- Carries a drone's motor out from a plug-in joint and encloses its leads: two of 4 mm and one of 3 mm, laid with slack.
- Datum: the inner end, which butts on the joint's flange. The motor's axis is 529 mm out, and the motor mount's shoulder is 469 mm out.
- Both neighbours have spigots turned to suit the bore, 42 mm long inside and 30 mm outside, bonded in.
- Their M2.5 threads: four at 35 mm, 60° and 120° to each side of the top; two at 460 mm, top and bottom.
- A locking collar with a 40.4 mm bore slides along the outside, the motor's housing slips over the outer 31 mm, and on two arms lamp clamps grip 40 mm.
- Thrust is 98 N at the motor, upward.
- Rain runs inward from the motor and must get out 10 mm from the inner end, where the spigot has a 4 mm hole below.
- 480 needed yearly.

Bending by 98 N at 529 mm sets the size, and collar and clamps fix the outside at 40 mm. That leaves the wall.

With 1 mm, the stress at the inner end is 51,800 N mm / 1,166 mm³ = 44 MPa, far below the yield of 6061-T6. The motor rises about 3 mm at full thrust. A 1.5 mm wall would add about 75 g to each arm, and strength does not need it.

Drawn tube is a stock item, so each arm is a 469 mm length, sawn, drilled in a jig and painted. The bore varies from batch to batch, which the bonded spigots take up.

The six screw holes are 2.6 mm and back up the bond. The inner four keep off the top and bottom, where bending is greatest. The 4 mm drain has to be at the bottom, but there the spigot inside shares the load.

CAD program (build123d, mm):

```python
"""Arm tube, along x with z up. x counts from the aircraft's centre line, so the inner end is at x = 276."""

from build123d import *

TUBE_D = 40
TUBE_WALL = 1
TUBE_SCREW_HOLE = 2.6
JOINT_AT = 270
ARM_TUBE_END = 745
FLANGE_T = 6
ARM_SCREW_AT, ARM_SCREWS = 311, (60, 120, 240, 300)
NECK_SCREW_AT, NECK_SCREWS = 736, (0, 180)
DRAIN_AT, DRAIN_D, DRAINS = 286, 4, (180, 0)  # a PTFE pin of the bonding jig keeps it open


def round_tube(x, angle, r):
    """A place on a tube that lies along x, z outward; the angle counts from the top."""
    return Pos(x, 0, 0) * Rot(angle, 0, 0) * Pos(0, 0, r)


def outline(points, corner=0, inset=0, plane=Plane.XY):
    """A polygon with round corners, drawn in by inset."""
    with BuildSketch(plane) as s:
        Polygon(*points, align=None)
        if inset:
            offset(amount=-inset, kind=Kind.INTERSECTION)
        if corner:
            fillet(s.vertices(), corner)
    return s.sketch


def section(outside, inside, axis="Z"):
    """Half section of a turned piece from its (diameter, place) lists, both running the same way."""
    points = [(d / 2, z) for d, z in (*outside, *reversed(inside))]
    return outline(points, plane=Plane.XZ) if axis == "Z" else outline([(z, r) for r, z in points])


def spin(outside, inside=None, axis="Z"):
    """A turned body from its profiles."""
    inside = inside or [(0, outside[0][1]), (0, outside[-1][1])]
    return revolve(section(outside, inside, axis), Axis.Z if axis == "Z" else Axis.X, mode=Mode.PRIVATE)


def sleeve(d, bore, start, end, axis="Z"):
    return spin([(d, start), (d, end)], [(bore, start), (bore, end)], axis)


def tube(d, wall, start, end, holes):
    """A length of tube along x, with (place, angle, diameter) holes in its wall."""
    with BuildPart() as p:
        add(sleeve(d, d - 2 * wall, start, end, "X"))
        for x, angle, hole in holes:
            with Locations(round_tube(x, angle, d / 2)):
                Hole(hole / 2, d / 4)
    return p.part


ARM_TUBE = (TUBE_D, TUBE_WALL, JOINT_AT + FLANGE_T, ARM_TUBE_END,
    [(ARM_SCREW_AT, a, TUBE_SCREW_HOLE) for a in ARM_SCREWS] + [(NECK_SCREW_AT, a, TUBE_SCREW_HOLE) for a in NECK_SCREWS]
    + [(DRAIN_AT, DRAINS[0], DRAIN_D)])

result = tube(*ARM_TUBE)
```
